This part is the heart of a robot's wrist: a servo motor stands on it, a reducer hangs under it, and two side cheeks carry it. Datum: the turning axis, on the reducer's face.

- Reducer below: 70 pilot; eight M8 on a 140 circle, at 15° and 50° from the fore-and-aft line in each quarter.
- Motor above, its face at 50 up: 70 pilot; four M6 on a 90 circle at 45°.
- Cheeks: 15.9 mm plates, inner faces at ±70, with room for 170 fore and aft. M10 × 30 screws are stocked.
- Front: a small bracket with two M6, 60 apart, 34 up.

Below hang 150 kg. Fast swings tilt the part fore and aft with 1 kN m, and it must not slip in the cheeks. Motor and reducer must share one axis. 120 a year.

Five faces take other pieces, and their holes must agree. That points to one S355 block, 156 × 140 × 50, milled from three datum faces, rather than a weldment. A single 70 bore right through takes both pilots, so motor and reducer share an axis by themselves.

Each side gets four M10 threads at 33 pitch, 34 mm up. The reducer's M8 holes end about 22 up, drill point included, so the two sets don't meet. The screws enter 14 mm, and the threads are 17 deep.

Friction alone might slip under the 1 kN m, so two 8 mm dowels a side, 62 from the axis, share it: 1,000 / (4 × 0.062) = 4 kN each, 80 MPa in shear. They stand low, 14 up, between the reducer's holes. Their holes are drilled and reamed last, through cheek and block together.

The model, in build123d:

```python
"""Wrist base. Origin on the wrist's axis, on the face that takes the reducer."""

import math
from functools import cache
from build123d import *

T16 = 15.88
PITCH = {4: 0.7, 5: 0.8, 6: 1.0, 8: 1.25, 10: 1.5, 12: 1.75, 16: 2.0, 20: 2.5}
LEAD_IN = 0.5
SNUG = 0.03
FORK = 140
WRIST_X = -150
WRIST_BASE = (156, 50)
WRIST_BASE_Z = -55
CHEEK_SCREWS = 4
CHEEK_SCREW_PITCH = 33
CHEEK_SCREW_Z = -21
CHEEK_DOWEL, CHEEK_DOWEL_L, CHEEK_DOWEL_AT = 8, 28, (124, 14)  # their pitch, and height on the base
SMALL_PILOT = 70
SMALL_PCD = 90
SMALL_RV_PCD = 140
SMALL_RV_ANGLES = (15, 50, 130, 165, 195, 230, 310, 345)
BRACKET_SCREWS = 60
X, Y, Z = Vector(1, 0, 0), Vector(0, 1, 0), Vector(0, 0, 1)
UP = (Align.CENTER, Align.CENTER, Align.MIN)


def polar(radius, angle):
    return Vector(radius * math.cos(math.radians(angle)), radius * math.sin(math.radians(angle)))


def circle_of(pcd, count, start=0):
    return [polar(pcd / 2, start + 360 * k / count) for k in range(count)]


def row(pitch, count):
    return [(k - (count - 1) / 2) * pitch for k in range(count)]


def at(origin, up=Z, along=None):
    """A place whose z axis is up, and whose x axis is along."""
    return Location(Plane(origin, x_dir=along or (Y if abs(Vector(up).X) > 0.9 else X), z_dir=up))


@cache
def turned(*points):
    """A solid of revolution about z from its half section (radius, z)."""
    with BuildPart() as solid:
        with BuildSketch(Plane.XZ):
            Polygon(*points, align=None)
        revolve(axis=Axis.Z)
    return solid.part


def blind_thread(d, depth):
    """What a blind tapped hole takes away below z = 0: the thread, and the core hole three pitches further."""
    core, floor = round(d - PITCH[d] + 0.01, 1) / 2, depth + 3 * PITCH[d]
    return turned((0, 0), (0, -floor - 0.6 * core), (core, -floor), (core, -depth), (d / 2, -depth), (d / 2, 0))


def dowel_hole(d, depth):
    """A blind hole below z = 0, reamed for a pressed dowel."""
    r = (d - SNUG) / 2
    return turned((0, 0), (0, -depth - 0.6 * r), (r, -depth), (r, 0))


def bore(points, d, t):
    """Fitting bores through a plate t thick, with a lead-in on top."""
    with Locations(*points):
        add(turned((0, 0), (d / 2, 0), (d / 2, t - LEAD_IN), (d / 2 + LEAD_IN, t), (0, t)), mode=Mode.SUBTRACT)


SMALL_HOLES, SMALL_RV_HOLES = circle_of(SMALL_PCD, 4, 45), [polar(SMALL_RV_PCD / 2, a) for a in SMALL_RV_ANGLES]
CHEEK_HOLES = [Vector(WRIST_X + x, CHEEK_SCREW_Z) for x in row(CHEEK_SCREW_PITCH, CHEEK_SCREWS)]
CHEEK_DOWELS = [Vector(WRIST_X + x, WRIST_BASE_Z + CHEEK_DOWEL_AT[1]) for x in row(CHEEK_DOWEL_AT[0], 2)]

length, height = WRIST_BASE
with BuildPart() as base:
    Box(length, FORK, height, align=UP)
    bore([(0, 0)], SMALL_PILOT, height)
    with Locations(*[p + Z * height for p in SMALL_HOLES]):
        add(blind_thread(6, 14), mode=Mode.SUBTRACT)
    with Locations(*[at(p, -Z) for p in SMALL_RV_HOLES]):
        add(blind_thread(8, 16), mode=Mode.SUBTRACT)
    with Locations(*[at((p.X - WRIST_X, side * FORK / 2, p.Y - WRIST_BASE_Z), Y * side) for p in CHEEK_HOLES for side in (-1, 1)]):
        add(blind_thread(10, 17), mode=Mode.SUBTRACT)
    with Locations(*[at((p.X - WRIST_X, side * FORK / 2, p.Y - WRIST_BASE_Z), Y * side) for p in CHEEK_DOWELS for side in (-1, 1)]):
        add(dowel_hole(CHEEK_DOWEL, CHEEK_DOWEL_L - T16 + 3), mode=Mode.SUBTRACT)
    with Locations(*[at((-length / 2, y, CHEEK_SCREW_Z - WRIST_BASE_Z), -X) for y in row(BRACKET_SCREWS, 2)]):
        add(blind_thread(6, 12), mode=Mode.SUBTRACT)

result = base.part
```
